Users take a robot gripper off its arm by hand. An adapter stays on the arm, and the palm foot joins the gripper's frame to it. Datum: the adapter's arm-side face, z = 0, with z toward the gripper.

- Adapter: a disc 50.96 mm across and 7 mm high, with a flat front. It has M3 threads in its rim at z = 4.2, at 25°, 155°, 205° and 335°.
- A 5 mm dowel at (0, 15.75) stands up to z = 9 and sets the gripper's angle.
- Gripper frame: end face 54 × 23.8 mm at z = 9.5, with M3 threads at (±20, ±4.5).
- Below z = 0 lies a sheet bracket, which the foot mustn't press on.
- Load: 5 N m of bending in any direction with the arm moving, and 10 N m toward ±x when one fingertip is pushed.
- The gripper must come off with the adapter left in place, using screws reached from outside.
- Outside diameter 60 mm at most. 200 a year.

Screws along the axis would be hidden under the gripper, so I make the foot a cup that slips over the adapter and is held through its rim. It is turned from 6061-T6 and anodised.

The cup's bore is 51 mm, a 0.04 mm slip fit that centres the gripper and takes side load. The wall is 3 mm, enough to sink the four radial M3 heads. The rim stops at z = 0.2, so the cup seats on the adapter's front and not on the bracket.

The floor is 2.5 mm thick. Its four M3 screws into the frame go in from inside the cup, and their heads are countersunk because the adapter fills that space. At 5 N m, screws 9 mm apart across the frame pull about 280 N each. The 10 N m act over their 40 mm spacing and pull only 125 N. A reamed 5.03 mm hole takes the dowel, so the gripper returns at the same angle.

The model, in build123d:

```python
"""Palm foot."""

import math
from types import SimpleNamespace as Sizes
from build123d import *

PITCH = {2: 0.4, 2.5: 0.45, 3: 0.5, 4: 0.7, 5: 0.8, 8: 1, 12: 1, 16: 1}
TAP_DRILL = {2: 1.6, 2.5: 2.05, 3: 2.5, 4: 3.3, 5: 4.2, 8: 7, 12: 11, 16: 15}
CLEAR = {2: 2.4, 2.5: 2.9, 3: 3.4, 4: 4.5, 5: 5.5}
SUNK_HEAD = 2.24  # ISO 10642 head, in thread diameters
LEAD = 0.4  # lead-in chamfers and broken edges
HAT = 1.5
PLATE = 3
FLANGE = 3
REAR_WALL = 3
SPACER = 4.5
BOARD = 1.6
DRIVERS = {"large": Sizes(d=54, circle=45, lead=3.7, lead_hole=4.2, lead_at=21.5, pads_at=23, wire_pitch=5.4, wire_hole=1.75, socket_at=14.5),  # motor leads of 3 x 1 mm2 and 3 x 0.5 mm2
           "small": Sizes(d=44, circle=34, lead=3, lead_hole=3.6, lead_at=16, pads_at=17.5, wire_pitch=4.6, wire_hole=1.15, socket_at=10.5)}


def module(**sizes):
    """A module's sizes, with the stations along its axis that follow from them."""
    m = Sizes(**sizes)
    m.board = DRIVERS[m.driver]
    m.hat_back = -m.ring - HAT
    m.plate_back = m.hat_back - PLATE
    m.stack_front = m.plate_back + 0.5 - m.winding
    m.stack_back = m.stack_front - m.stack
    m.floor = m.stack_back - m.winding - 0.5
    m.back = m.floor - REAR_WALL
    m.brake_back = m.back - m.brake_width
    m.board_front = m.brake_back - SPACER
    m.board_back = m.board_front - BOARD
    m.seat_depth = FLANGE + m.housing_screw[0] + 1 - m.plate_back
    m.tube_front = m.top - 1.5
    m.radial_output = [a for a in m.radial_output if a not in m.dowel_angles]
    return m


SMALL = module(
    name="small", shell=57, seat=51, seam=13, band_at=6.5, band=5.2, radial=(2, 5), radial_fixed=range(0, 360, 30), radial_output=[*range(20, 360, 60), *range(48, 360, 60)],
    gear=14, ratio=80, flexspline=36, spline=46, ring=10, spline_top=4, top=9.5, generator_circle=15.2,
    housing_screw=(2, 12), housing_circle=46.4, spline_screw=(2.5, 6), spline_circle=41, spline_turn=6, link_screw=(2.5, 8), link_circle=40.5, lip=3.5,
    dowel=(2.5, 12), dowel_circle=41, dowel_angles=(80, 200), passage=14,
    stator=38, gap=25, stack=9, winding=3, can=41.5, magnet_seat=19.5, bearing=(20, 27, 4), bearing_name="6704", brake=40, brake_width=7, brake_torque=0.25,
    board_screw=16, driver="small", cap=49, cap_at=31, dome=6, rated=10, peak=28, speed=225, motor_torque=0.17)
ISO_CIRCLE = 31.5
ISO_PIN = 5
ADAPTER = 7
ADAPTER_D = 51
CUP_FLOOR, CUP_GAP, CUP_SCREW, CUP_SCREW_AT, CUP_ANGLES = 2.5, 0.2, (3, 8), 4.2, (25, 155, 205, 335)  # the palm's foot is a cup over it, screwed from outside
PALM_SCREW, PALM_SCREWS = (3, 8), [(x, z) for x in (-20, 20) for z in (-4.5, 4.5)]


def bevelled(points):
    """A closed outline; a third number on a point chamfers that corner."""
    out = []
    for before, here, after in zip([points[-1], *points], points, [*points[1:], points[0]]):
        for other in (before, after) if len(here) > 2 else (here,):
            share = here[2] / math.dist(here[:2], other[:2]) if len(here) > 2 else 0
            out.append((here[0] + (other[0] - here[0]) * share, here[1] + (other[1] - here[1]) * share))
    return out


def half_section(points, plane=Plane.XZ):
    """The sketch of a turned shape from its (radius, z) corners."""
    return plane * Face(Wire.make_polygon(bevelled(points)))


def polar(radius, angle, z=0):
    return radius * math.cos(math.radians(angle)), radius * math.sin(math.radians(angle)), z


def mouth(at, out):
    """Where a hole starts or a screw bears; its z points out of the work."""
    return Plane(origin=at, z_dir=out).location


def bolt_circle(circle, angles, z, out=1, turn=0):
    return [mouth(polar(circle / 2, a + turn, z), (0, 0, out)) for a in angles]


def spokes(radius, angles, z):
    return [mouth(polar(radius, a, z), polar(1, a)) for a in angles]


def holes(places, d, depth, tap=False, through=True, sink=0, bore=None, ream=False):
    """One pattern of holes. tap: d is the thread; sink: a countersink's diameter; bore: a counterbore's diameter and depth."""
    return Sizes(places=list(places), d=d, depth=depth, tap=tap, through=through, sink=sink, bore=bore, ream=ream)


def sunk(places, thread, depth):
    return holes(places, CLEAR[thread], depth, sink=round(SUNK_HEAD * thread + 0.02, 2))


def drilled_depth(pattern):
    """A blind thread's drill goes on past the tap."""
    return round(pattern.depth + 1.7 * PITCH[pattern.d], 1) if pattern.tap and not pattern.through else pattern.depth


def drill(*patterns):
    """Cuts patterns of holes in the part being built."""
    for p in patterns:
        side = [(0, 0.6), (p.d / 2, 0.6), (p.d / 2, -p.depth), (0, -p.depth)]
        if p.sink:
            side[:2] = [(0, 1.5), (p.sink / 2 + 1.5, 1.5), (p.d / 2, (p.d - p.sink) / 2)]
        if p.bore:
            side[1:2] = [(p.bore[0] / 2, 0.6), (p.bore[0] / 2, -p.bore[1]), (p.d / 2, -p.bore[1])]
        if p.tap and not p.through:
            side[-1:] = [(TAP_DRILL[p.d] / 2, -p.depth), (TAP_DRILL[p.d] / 2, -drilled_depth(p)), (0, -drilled_depth(p) - 0.3 * TAP_DRILL[p.d])]
        with Locations(*p.places):
            add(Solid.revolve(half_section(side), 360, Axis.Z), mode=Mode.SUBTRACT)


def make_turned(profile, *patterns):
    """Any round piece from its half section and its holes."""
    with BuildPart() as piece:
        revolve(half_section(profile), Axis.Z)
        drill(*patterns)
    return piece.part


def palm_foot_profile():
    r, top = SMALL.shell / 2, ADAPTER + CUP_FLOOR
    return [(0, ADAPTER), (ADAPTER_D / 2, ADAPTER), (ADAPTER_D / 2, CUP_GAP, LEAD), (r, CUP_GAP, 0.3), (r, top, 0.6), (0, top)]


def palm_foot_holes():
    return [sunk([mouth((x, z, ADAPTER), (0, 0, -1)) for x, z in PALM_SCREWS], PALM_SCREW[0], CUP_FLOOR),
            holes(bolt_circle(ISO_CIRCLE, [90], ADAPTER, -1), ISO_PIN + 0.03, CUP_FLOOR, ream=True),
            sunk(spokes(SMALL.shell / 2 - 0.2, CUP_ANGLES, CUP_SCREW_AT), CUP_SCREW[0], (SMALL.shell - ADAPTER_D) / 2)]


result = make_turned(palm_foot_profile(), *palm_foot_holes())
```
